Between the cylinder and the head of a small 10 bar compressor lies a plate with the intake and exhaust valves. Design the plate, four a year. The datum is the cylinder's axis.

- Below: a 30 mm bore, sealed by an O-ring around it. Above: a rubber gasket and two chambers, each 13 x 26 mm, centred at x = +8.5 (intake) and x = -8.5 (exhaust).
- Four M4 screws pass at (±20, ±20). The neighbours are 52 mm square.
- Each valve is a spring-steel leaf 0.15 mm thick and 8 mm wide, round-ended, on one M3 screw. Its port lies 13 mm from the screw.
- A 2 mm pin, 4.5 mm behind the screw, stops the leaf turning. Only its press fit may hold and seal it.
- The intake leaf works inside the bore and must not touch its wall.
- Air trapped above the piston costs output. Exhaust air reaches about 235 °C.

Hot, damp air and hammering leaves call for stainless steel. The outline is laser cut from 304, the ports and screw and pin holes are finished in a jig, and both faces are ground, because leaf, O-ring and gasket all seal on them.

The intake leaf lies on the lower face, inside the bore, and the exhaust leaf on the upper face, inside its chamber; they point opposite ways. The intake port is at (5.5, 7.5) with its screw at (5.5, -5.5); the exhaust port is at (-8, -7.5) with its screw at (-8, 5.5). Even at its worst skew the intake leaf stays 1.3 mm from the wall. The ports are 5 mm, so an 8 mm leaf laps them by 1.5 mm.

At 2.8 mm the plate gives an M3 screw over five turns of thread, while the exhaust port traps only 0.055 cm³. Ten bar across the 30 mm bore bends it to about 36 MPa, before the holes' peaks.

The pin holes are reamed to 1.98 mm, so the 2 mm pins press in tight.

CAD program (build123d, mm):

```python
"""Valve plate. Both faces are ground: they seat the reeds, the O-ring and the gasket."""

from build123d import *

HEAD_SCREWS = [(s * 20, t * 20) for s in (-1, 1) for t in (-1, 1)]
BARREL_W = 52
PLATE_T = 2.8
REED_L = 13
REED_PIN = (2, 6)
REED_PIN_BACK = 4.5
REED_PIN_HOLE = REED_PIN[0] - 0.02  # reamed tight: only the press holds the pin against the air
INTAKE_X, EXHAUST_X, PORT_Y, PORT_D = 5.5, -8, 7.5, 5  # the intake reed stays 1.3 from the sleeve at its worst skew
VALVE_PORTS, REED_SCREWS, REED_PINS = ([(INTAKE_X, y), (EXHAUST_X, -y)] for y in (PORT_Y, PORT_Y - REED_L, PORT_Y - REED_L - REED_PIN_BACK))


def holes(points, d):
    with Locations(*points):
        Circle(d / 2, mode=Mode.SUBTRACT)


def cylinder_outline():
    """The square that barrel, plate, gasket and head share."""
    RectangleRounded(BARREL_W, BARREL_W, 4)
    holes(HEAD_SCREWS, 4.5)


with BuildPart() as plate:
    with BuildSketch():
        cylinder_outline()
        holes(VALVE_PORTS, PORT_D)
        holes(REED_SCREWS, 3)
        holes(REED_PINS, REED_PIN_HOLE)
    extrude(amount=PLATE_T)

result = plate.part
```
